A small drive turret swivels under a toy car. Please design the plate that closes it from below. Datum: the turret's upright axis, z above the floor.

- The turret's underside is at z 3.3. At x 12 it has a screw face at z 5.8, bored for a 2.3 mm screw with a head 4.4 mm across and 1.9 mm high. At x -12.3 to -11.1, y ±3.2, a lip hangs down to z 2.2.
- A 2 mm axle along y, at z 9.5, lies in slots that are open below, in side walls at y ±8.4 to ±9.9. It must not drop when the toy is lifted.
- On it run two 19 mm wheels, y ±10.2 to ±14, and a 12.1 mm gear, y -4.5 to -2.2.
- At assembly the turret passes through a 35.8 mm ring.

Keep 1.5 mm off the floor. 200,000 a year.

A moulded ABS disc, 34.6 mm across, passes the ring with 0.6 mm all round. It is 1.3 mm thick, so its underside stays 2 mm off the floor.

Two posts rise into the side walls' slots and end 0.08 mm under the axle. On the floor the axle is pushed up, away from them; they only catch it when the toy is lifted.

Each wheel gets an opening of 15.6 x 4.6 mm. At the disc's upper face the wheel is 14.4 mm long, so 0.6 mm is free at each end.

One screw is enough, because the turret's lip enters a 6 x 7 mm window at the other end and locates the disc there. The screw's head sits in a 4.8 mm well and stays above the underside.

The gear's rim would run only 0.15 mm above the disc, so a 0.3 mm recess lies under it.

The part in CadQuery (millimetres):

```python
"""Turret cover."""

import cadquery as cq

DRAFT = 1.0
RIB_DRAFT = 0.6
CLEAR = 2.5
WELL = 5.2

DRIVE_WHEEL_D, DRIVE_WHEEL_W, DRIVE_TRACK = 19.0, 3.8, 24.2
TURRET_D = 34.6
DRIVE_Z, COVER_Z, TURRET_SIDE = DRIVE_WHEEL_D / 2, (2.0, 3.3), 9.9
TURRET_SCREW, TURRET_SEAT, TURRET_WINDOW = (12.0, 0.0), 5.8, (-12.6, -6.6, -3.5, 3.5, 0.5)


def pocket(x0, x1, y0, y1, r, z0, z1):
    """A block with rounded upright edges, to cut away."""
    return (
        cq.Workplane("XY", origin=(x0, y0, z0))
        .box(x1 - x0, y1 - y0, z1 - z0, centered=False)
        .edges("|Z")
        .fillet(r)
    )


inner = (DRIVE_TRACK - DRIVE_WHEEL_W) / 2
bottom = cq.Workplane("XY", origin=(0, 0, COVER_Z[0]))
top = cq.Workplane("XY", origin=(0, 0, COVER_Z[1]))

cover = bottom.circle(TURRET_D / 2).extrude(COVER_Z[1] - COVER_Z[0])

screw_boss = (
    top.center(*TURRET_SCREW)
    .circle((WELL + 2.2) / 2)
    .extrude(TURRET_SEAT - COVER_Z[1], taper=RIB_DRAFT)
)
side_pad = (
    top.center(0, TURRET_SIDE - 1.1)
    .rect(2, 1.8)
    .extrude(DRIVE_Z - 1.08 - COVER_Z[1], taper=DRAFT)
)
cover = cover.union(screw_boss).union(side_pad).union(side_pad.mirror("XZ"))

# under the crown gear
cover = cover.cut(pocket(-3.4, 3.4, -5.2, -1.4, 0.5, COVER_Z[1] - 0.3, COVER_Z[1] + 1))

screw_well = (
    bottom.center(*TURRET_SCREW)
    .circle((WELL - 0.4) / 2)
    .extrude(TURRET_SEAT - 1.3 - COVER_Z[0], taper=RIB_DRAFT)
)
screw_hole = (
    bottom.center(*TURRET_SCREW)
    .circle(CLEAR / 2)
    .extrude(TURRET_SEAT + 1 - COVER_Z[0])
)
wheel_slot = pocket(-7.8, 7.8, inner - 0.4, inner + DRIVE_WHEEL_W + 0.4, 1.6, 1, 4)

result = (
    cover.cut(screw_well)
    .cut(screw_hole)
    .cut(pocket(*TURRET_WINDOW, 1, 4))
    .cut(wheel_slot)
    .cut(wheel_slot.mirror("XZ"))
)
```
